This piece stands a machine-tending arm on its deck and houses the first axis's drive. Datum: centre of the sole, x forward, z up.

- Deck: four M10 on a 150 mm square; 6 mm pins at y ±95.
- Gear: 110 mm pilot, seat at z 199, twelve M5 on 100 mm, screwed from below.
- Motor, entering from below: 142 mm flange against z 187, six M4 on 134 mm; body 126 mm, down to z 75.
- Turning column: underside at z 236, wiped by a 174 x 180 mm lip seal.
- End-stop block: foot 52 x 14 x 12 mm, its underside at z 194, 77.5 mm from the axis, 45° left of forward. A crash strikes its lug between z 208 and 232.
- Connector plate: 148 high, 122 wide, at x −215, centred at z 86. Wiring and two boards lie before it.
- Floor plate: 3 mm steel on a gasket, closing the underside; ten M4 into a face at z 6.5.
- Zeroing cartridge's holder: 8 mm steel, upright at the rear against x −97; two M5 at z 212 and 224, sealed with thread locker.
- Loads: 1,150 Nm tilt, 304 Nm about z, and an estimated 27 kN on the stop in a crash.
- Coolant mist, IP54; 2,000 a year.

Motor room, wiring box and three openings run into one another, so one sand core forms them inside a gravity die. I use A356, heat-treated to T6 before milling, because the gear's and stop's seats need the strength.

A 12 mm web between z 187 and 199 takes the gear above and the motor below. The room under it is 148 mm wide, 11 mm clear of the motor's body all round. The top ends at z 234, 2 mm under the column, with a 180 mm rebate for the seal.

The stop block sits in a close pocket about 12 mm deep, so the casting's walls take the blow's thrust. It lands about 20 mm above the walls' middle, though, and tips the block: the far M6, 45 mm from the foot's other end, pulls 27 x 20/45 = 12 kN, within the 19 kN proof load of class 12.9.

The foot is 210 mm square and 18 mm thick at the bolts. Tilting about its edge, 180 mm from the far pair, each M10 pulls 1,150/(2 x 0.18) = 3.2 kN. Side pockets give a driver room. Sole, rear face and seats are milled, and the rest is painted.

The model, in CadQuery:

```python
"""Base."""

import math
import cadquery as cq

PITCH = {4: 0.7, 5: 0.8, 6: 1}
CLEAR = {5: 5.5, 10: 11}
DRAFT, STOCK = 2, 2  # castings: degrees, machining stock
LEAD_IN = 0.5
MILLED_PLAY = 0.1
GAUGE_REACH = 13  # from the zeroing cartridge's seat to the turning column
SLOPE = math.tan(math.radians(DRAFT))


def paired(*points):
    return [(x, way * y) for x, y in points for way in ((1, -1) if y else (1,))]


def oblong(x0, x1, y0, y1, r):
    return (x0 + r, y0 + r, r), (x1 - r, y0 + r, r), (x1 - r, y1 - r, r), (x0 + r, y1 - r, r)


FOOT, FOOT_HIGH, FOOT_BOLTS, BASE_TOP, BASE_BACK, BOX_HALF = 210, 18, 150, 234, -215, 64
BASE_ROWS = (  # z, half width, fullness
    (-21, FOOT / 2, 6), (12, FOOT / 2, 6), (30, 100, 3.2), (52, 95, 2.1), (90, 93, 2), (165, 92, 2), (246, 92, 2))
BASE_ROOM = 148
A1_BARREL, A1_GEAR_CIRCLE, A1_MOTOR_CIRCLE = 110, 100, 134
A1_SEAT = 199
A1_WEB = 12
A1_WEB_BORE = 84
A1_STOP = 79
A1_WELL, A1_SEAL, A1_SOCKET = 174, (180, 3), 5  # a lip seal in a rebate (diameter, depth) shuts the gear's well against the column's foot
STOP_D = 14
STOP_TURN = 45  # the stop block stands 45 degrees left of forward
STOP_SCREWS, STOP_FOOT = paired((0, 19)), 12
HOLDER_SHEET = 8
A1_HOLDER = -BASE_ROWS[-1][1] - GAUGE_REACH + HOLDER_SHEET
A1_HOLDER_SCREWS = [(-17, 0), (-29, 0)]
FLOOR_RECESS = 6.5
FLOOR_SHAPE = ((0, 0, 86), (-72, 80, -20), (-196, 48, 12), (-196, -48, 12), (-72, -80, -20))
FLOOR_SCREWS = paired((69, 40), (0, 80), (-75, 54), (-135, 54), (-192, 54))
PANEL_SHAPE, PANEL_SCREWS = oblong(-74, 74, -61, 61, 16), paired((-62, 52), (0, 55), (62, 52))


def outline(work, circles, inset=0):
    """A band laid anticlockwise round circles (x, y, r); a negative r is a hollow."""
    rounds = [(x, y, r - inset) for x, y, r in circles]
    normals = [math.atan2(yb - ya, xb - xa) - math.acos((ra - rb) / math.hypot(xb - xa, yb - ya))
               for (xa, ya, ra), (xb, yb, rb) in zip(rounds, rounds[1:] + rounds[:1])]
    for k, ((x, y, r), come, go) in enumerate(zip(rounds, normals[-1:] + normals, normals)):
        turn = (go - come) % math.tau if r > 0 else -((come - go) % math.tau)
        start, middle, end = [(x + r * math.cos(come + turn * t), y + r * math.sin(come + turn * t)) for t in (0, 0.5, 1)]
        work = work.lineTo(*start) if k else work.moveTo(*start)
        work = work.threePointArc(middle, end)
    return work.close()


def squircle(half, n):
    """A section between a circle (n = 2) and a square, with draft to both sides of y = 0."""
    lean, edges = SLOPE * half * min(n - 2, 1), []
    for way in (1, -1):
        turns = [k * math.pi / 400 for k in range(401)]
        rise = [abs(math.sin(t)) ** (2 / n) if 0 < k < 400 else 0 for k, t in enumerate(turns)]
        fine = [cq.Vector(way * (half - lean * r) * math.copysign(abs(math.cos(t)) ** (2 / n), math.cos(t)), way * half * r)
                for t, r in zip(turns, rise)]
        run = [0]
        for a, b in zip(fine, fine[1:]):
            run.append(run[-1] + (b - a).Length)
        points = [fine[0]]
        for k in range(1, 12):
            s = run[-1] * k / 12
            i = sum(length <= s for length in run) - 1
            points.append(fine[i] + (fine[i + 1] - fine[i]) * ((s - run[i]) / (run[i + 1] - run[i])))
        points.append(fine[-1])
        ends = [cq.Vector(-way * lean, way * end * half).normalized() * (run[-1] / 12) for end in (1, -1)]
        edges.append(cq.Edge.makeSpline(points, tangents=ends, parameters=list(range(13)), scale=False))
    return cq.Wire.assembleEdges(edges)


def sections(rows, count):
    """Evenly spaced sections on smooth curves through rows (z, half width, fullness)."""
    rates = [[(v - u) / (b[0] - a[0]) for u, v in zip(a, b)] for a, b in zip(rows, rows[1:])]
    slopes = [rates[0], *([2 * p * q / (p + q) if p * q > 0 else 0 for p, q in zip(a, b)] for a, b in zip(rates, rates[1:])), rates[-1]]
    wires = []
    for i in range(count):
        z = rows[0][0] + (rows[-1][0] - rows[0][0]) * i / (count - 1)
        k = min(sum(row[0] <= z for row in rows), len(rows) - 1) - 1
        step = rows[k + 1][0] - rows[k][0]
        t = (z - rows[k][0]) / step
        row = [(1 + 2 * t) * (1 - t) ** 2 * a + t * (1 - t) ** 2 * step * p + t * t * (3 - 2 * t) * b + t * t * (t - 1) * step * q
               for a, b, p, q in zip(rows[k], rows[k + 1], slopes[k], slopes[k + 1])]
        wires.append(squircle(*row[1:]).moved(cq.Location((0, 0, z))))
    return wires


def cushion(circles, high, edge, sweep=78):
    """A cast body, crowned to both sides of its parting at y = 0."""
    turns = [math.radians(sweep * k / 8) for k in range(9)]
    wires = []
    for t in turns:
        y = high * math.sin(t) / math.sin(turns[-1])
        drawn = edge * (1 - math.cos(t)) / (1 - math.cos(turns[-1]))
        wires.append(outline(cq.Workplane("XZ", origin=(0, -y, 0)), circles, SLOPE * y + drawn).val())
    return cq.Workplane(obj=cq.Solid.makeLoft(wires)).mirror("XZ", union=True)


def drafted(circles, high):
    """A cast body with plain draft to both sides of y = 0; the outline holds at its faces."""
    wires = [outline(cq.Workplane("XZ"), circles, -SLOPE * high).val(),
             outline(cq.Workplane("XZ", origin=(0, -high, 0)), circles).val()]
    return cq.Workplane(obj=cq.Solid.makeLoft(wires, True)).mirror("XZ", union=True)


def tapped(places, m, deep):
    """Threaded holes with their core holes, down from the places on a workplane."""
    thread = places.circle(m / 2).extrude(-deep)
    core = places.circle((m - PITCH[m]) / 2).extrude(-deep - 2 * PITCH[m])
    return thread.union(core)


# the casting's skin
tower = cq.Workplane(obj=cq.Solid.makeLoft(sections(BASE_ROWS, 22)))
skin = (
    cushion(oblong(BASE_BACK - 18, -30, -14, 172, 14), BOX_HALF, 8)
    .union(tower)
    # the seam where the box meets the tower
    .edges(cq.selectors.BoxSelector((-115, -70, -14.5), (-40, 70, 175)))
    .fillet(6)
    .union(drafted(oblong(A1_HOLDER - STOCK, -85, 206, 230, 3), 8))
)

# sole, top and panel seat
base = skin.intersect(
    cq.Workplane("XY", origin=(BASE_BACK, -115, 0)).box(115 - BASE_BACK, 230, BASE_TOP, centered=False)
)

# seal rebate, gear well, gear pilot, web bore, motor seat and room
socket, web = A1_SEAT + A1_SOCKET, A1_SEAT - A1_WEB
seal_r, seal_deep = A1_SEAL[0] / 2, A1_SEAL[1]
bores = (
    cq.Workplane("XZ")
    .polyline([
        (0, BASE_TOP),
        (seal_r + LEAD_IN, BASE_TOP),
        (seal_r, BASE_TOP - LEAD_IN),
        (seal_r, BASE_TOP - seal_deep),
        (A1_WELL / 2, BASE_TOP - seal_deep),
        (A1_WELL / 2, socket + STOCK),
        (72, socket + STOCK),
        (72, socket),
        (A1_BARREL / 2 + LEAD_IN, socket),
        (A1_BARREL / 2, socket - LEAD_IN),
        (A1_BARREL / 2, A1_SEAT),
        (A1_WEB_BORE / 2, A1_SEAT),
        (A1_WEB_BORE / 2, web),
        (71, web),
        (71, web - 3),
        (BASE_ROOM / 2, web - 3),
        (BASE_ROOM / 2, 20),
        (0, 20),
    ])
    .close()
    .revolve(360, (0, 0, 0), (0, 1, 0))
)
base = base.cut(bores)

# room behind the panel and above the floor
base = (
    base
    .cut(outline(cq.Workplane("ZY", origin=(-40, 0, 86)), PANEL_SHAPE, 8).extrude(160))
    .cut(outline(cq.Workplane("ZY", origin=(-190, 0, 86)), PANEL_SHAPE, 13).extrude(40))
    .cut(outline(
        cq.Workplane("XY", origin=(0, 0, -10)),
        ((0, 0, 74), (-72, 80, -32), (-192, 42, 6), (-192, -42, 6), (-72, -80, -32)),
    ).extrude(40))
)

# floor recess and screws
floor = cq.Workplane(cq.Plane(origin=(0, 0, FLOOR_RECESS), xDir=(1, 0, 0), normal=(0, 0, -1)))
base = (
    base
    .cut(outline(cq.Workplane("XY", origin=(0, 0, -1)), FLOOR_SHAPE, -1).extrude(FLOOR_RECESS + 1))
    .cut(tapped(floor.pushPoints(FLOOR_SCREWS), 4, 9))
)

# foot bolts and their seats
base = base.cut(
    cq.Workplane("XY").rarray(FOOT_BOLTS, FOOT_BOLTS, 2, 2).circle(CLEAR[10] / 2).extrude(FOOT_HIGH + 1)
)
for x in (-84, 84):
    seat = outline(cq.Workplane("XZ", origin=(x, -BOX_HALF - 0.5, 0)), oblong(-30, 30, FOOT_HIGH, 56, 11)).extrude(42)
    base = base.cut(seat).cut(seat.mirror("XZ"))

# foot pins, reamed
pin = (
    cq.Workplane("XZ")
    .polyline([(0, 0), (3 + LEAD_IN, 0), (3, LEAD_IN), (3, 10), (0, 10)])
    .close()
    .revolve(360, (0, 0, 0), (0, 1, 0))
)
for x, y in paired((0, 95)):
    base = base.cut(pin.translate((x, y, 0)))

# stop pocket and screws
stop_seat = cq.Workplane("XY", origin=(A1_STOP - 1.5, 0, 194))
stop_pocket = stop_seat.slot2D(38 + STOP_D + MILLED_PLAY, STOP_D + MILLED_PLAY, 90).extrude(STOP_FOOT + 1)
stop_screws = tapped(cq.Workplane("XY", origin=(A1_STOP - 1.5, 0, 194)).pushPoints(STOP_SCREWS), 6, 16)
base = (
    base
    .cut(stop_pocket.rotate((0, 0, 0), (0, 0, 1), STOP_TURN))
    .cut(stop_screws.rotate((0, 0, 0), (0, 0, 1), STOP_TURN))
)

# gear screws and motor screws
base = (
    base
    .cut(
        cq.Workplane("XY", origin=(0, 0, A1_SEAT))
        .polarArray(A1_GEAR_CIRCLE / 2, 15, 360, 12)
        .circle(CLEAR[5] / 2)
        .extrude(-A1_WEB - 1)
    )
    .cut(tapped(cq.Workplane("XY", origin=(0, 0, socket)).polarArray(A1_MOTOR_CIRCLE / 2, 30, 360, 6), 4, 19))
)

# holder seat and screws
base = (
    base
    .cut(cq.Workplane("ZY", origin=(A1_HOLDER, 0, 241 - 23)).circle(18).extrude(3))
    .cut(tapped(cq.Workplane("ZY", origin=(A1_HOLDER, 0, 241)).pushPoints(A1_HOLDER_SCREWS), 5, 12))
)

# panel screws
base = base.cut(tapped(cq.Workplane("ZY", origin=(BASE_BACK, 0, 86)).pushPoints(PANEL_SCREWS), 4, 9))

result = base
```
